We need the piece that a diver rests his mask against when he looks through the housing's viewfinder. It also keeps the outer lens in its barrel.

Take the outer face of the barrel's flange as datum. The barrel has an M34 x 1 male thread from 2 to 8 mm above it and ends at 8 mm. The lens is 25 mm across and lies 0.1 mm below that end, with a clear view 19.6 mm wide. An O-ring surrounds the lens in a recess that is open at the same end, 27.4 mm across. The flange is 40.6 mm across, and the nearest button head is 27 mm from the axis.

Water pressure pushes the lens inwards, away from this piece. Expect sea water, sun, and mask glass knocking against it. It comes off by hand for cleaning. 300 a year.

The piece has to hold a lens, meet glass without scratching it, and unscrew after months in salt. Acetal does all three: it is softer than glass and cannot corrode onto the aluminium thread. At 300 a year it is turned from bar.

The M34 x 1 thread runs into a relief, so the inner shelf seats flat on the barrel's end. That shelf is 2 mm thick and has a 20.4 mm hole. This clears the 19.6 mm view but covers the rim of the lens and its O-ring, so neither can fall out.

Above the shelf the bore opens to 25 mm and then flares to 29 mm, so the rim does not crop a slanting view. The rim stands 6 mm above the barrel's end and keeps the mask off the lens. The outside is 39 mm across, just inside the flange, which leaves 2.5 mm of wall over the thread. The outer edge is rounded by 2 mm where it meets the mask.

The part in FreeCAD (millimetres):

```python
"""Eyecup. The outer face of the barrel's flange, the brief's datum, is at z = 3; z points out toward the mask."""

import math

import FreeCAD as App
import Part
from FreeCAD import Vector

EYECUP_THREAD = 34

r = EYECUP_THREAD / 2
outline = Part.makePolygon([
    Vector(19.5 - 2, 0, 17),
    Vector(14.5, 0, 17),
    Vector(12.5, 0, 15.5),
    Vector(12.5, 0, 13),
    Vector(10.2, 0, 13),
    Vector(10.2, 0, 11),
    Vector(r + 0.2, 0, 11),
    Vector(r + 0.2, 0, 9),
    Vector(r, 0, 9),
    Vector(r, 0, 3.1),
    Vector(19.5, 0, 3.1),
    Vector(19.5, 0, 17 - 2),
])
rim = Part.Arc(
    Vector(19.5, 0, 17 - 2),
    Vector(19.5 - 2 + 2 * math.sqrt(0.5), 0, 17 - 2 + 2 * math.sqrt(0.5)),
    Vector(19.5 - 2, 0, 17),
).toShape()
profile = Part.Face(Part.Wire(outline.Edges + [rim]))
cup = profile.revolve(Vector(0, 0, 0), Vector(0, 0, 1), 360)

result = cup
Part.show(result)
```
